A lift frame stands on three legs over a sheet-metal floor, and each leg must be adjustable in height from below. Design the upper part of the leg: three per machine, 900 a year.

Above it is the frame, 8 mm thick, with an M8 x 0.75 thread right through. Below stands a stainless levelling sleeve with an M8 x 0.75 stud 7.5 mm long, threaded but for its first 1.6 mm. The sleeve's shoulder lies 18 mm under the frame, and must be able to move 1 mm up or down. An M4 screw comes up through the sleeve and draws everything together; its tip ends 1.5 mm above the frame's underside.

When someone leans on the machine's plate, a front leg is pressed with 27 N and the rear one pulled with 24 N. The fitter has a spanner's access from the side only. Some salty damp.

The leg has to take a spanner and three threads on one axis, so it is turned from 12 mm brass hexagon bar. The bar brings its own flats, and brass doesn't seize on the stainless sleeve.

- The body is 16.5 mm long. That leaves 1.5 mm above the sleeve's shoulder, so the 1 mm of setting fits either way.
- The upper stud, M8 x 0.75, is 7.5 mm long and ends just inside the 8 mm frame. A relief 1.6 mm long at its root lets the shoulder seat flat.
- The foot is threaded M8 x 0.75 for 8.5 mm. The sleeve's stud reaches 6 mm in, and 5 to 7 mm over the setting range. The wall at the flats is 2 mm.
- Beyond that the bore continues as an M4 thread through to the top. The screw holds in about 7 mm of it, plenty for the 24 N pull and the clamping.

The model, in CadQuery:

```python
"""Pillar. Screwed into the lift frame with threadlocker; it is tapped for the sleeve, and beyond that for the screw."""

import math
import cadquery as cq

SLEEVE_D, SLEEVE_PITCH, SLEEVE_ROOT, SLEEVE_CORE = 8, 0.75, 7, 7.2  # M8 x 0.75, with its relief and its tap drill
SLEEVE_L = 7.5
SLEEVE_RELIEF = 1.6
SLEEVE_TAPPED = 8.5
PILLAR_HEX = 12
PILLAR_L = 16.5


def turned(profile):
    """Revolves corners (radius, z) about z."""
    return cq.Workplane("XZ").polyline(profile).close().revolve(360, (0, 0, 0), (0, 1, 0))


def stud_profile():
    """The fine thread of a sleeve or a pillar, from its tip down to its shoulder, z = 0."""
    r, root = SLEEVE_D / 2, SLEEVE_ROOT / 2
    return [(root, SLEEVE_L), (r, SLEEVE_L - r + root), (r, SLEEVE_RELIEF), (root, SLEEVE_RELIEF), (root, 0)]


PILLAR_DRILLED, PILLAR_LEAD = SLEEVE_TAPPED + 2 * SLEEVE_PITCH, 0.4

stud = turned([(0, 0), *stud_profile()[::-1], (0, SLEEVE_L)])
bore = turned([
    (0, -PILLAR_L),
    (SLEEVE_D / 2 + PILLAR_LEAD, -PILLAR_L),
    (SLEEVE_D / 2, -PILLAR_L + PILLAR_LEAD),
    (SLEEVE_D / 2, -PILLAR_L + SLEEVE_TAPPED),
    (SLEEVE_CORE / 2, -PILLAR_L + SLEEVE_TAPPED),
    (SLEEVE_CORE / 2, -PILLAR_L + PILLAR_DRILLED),
    (0, -PILLAR_L + PILLAR_DRILLED + 0.3 * SLEEVE_CORE),
])

pillar = (
    cq.Workplane("XY")
    .polygon(6, 2 * PILLAR_HEX / math.sqrt(3))
    .extrude(-PILLAR_L)
    .union(stud)
    .cut(bore)
    .faces(">Z")
    .workplane(origin=(0, 0, SLEEVE_L))
    .hole(4)
)

result = pillar
```
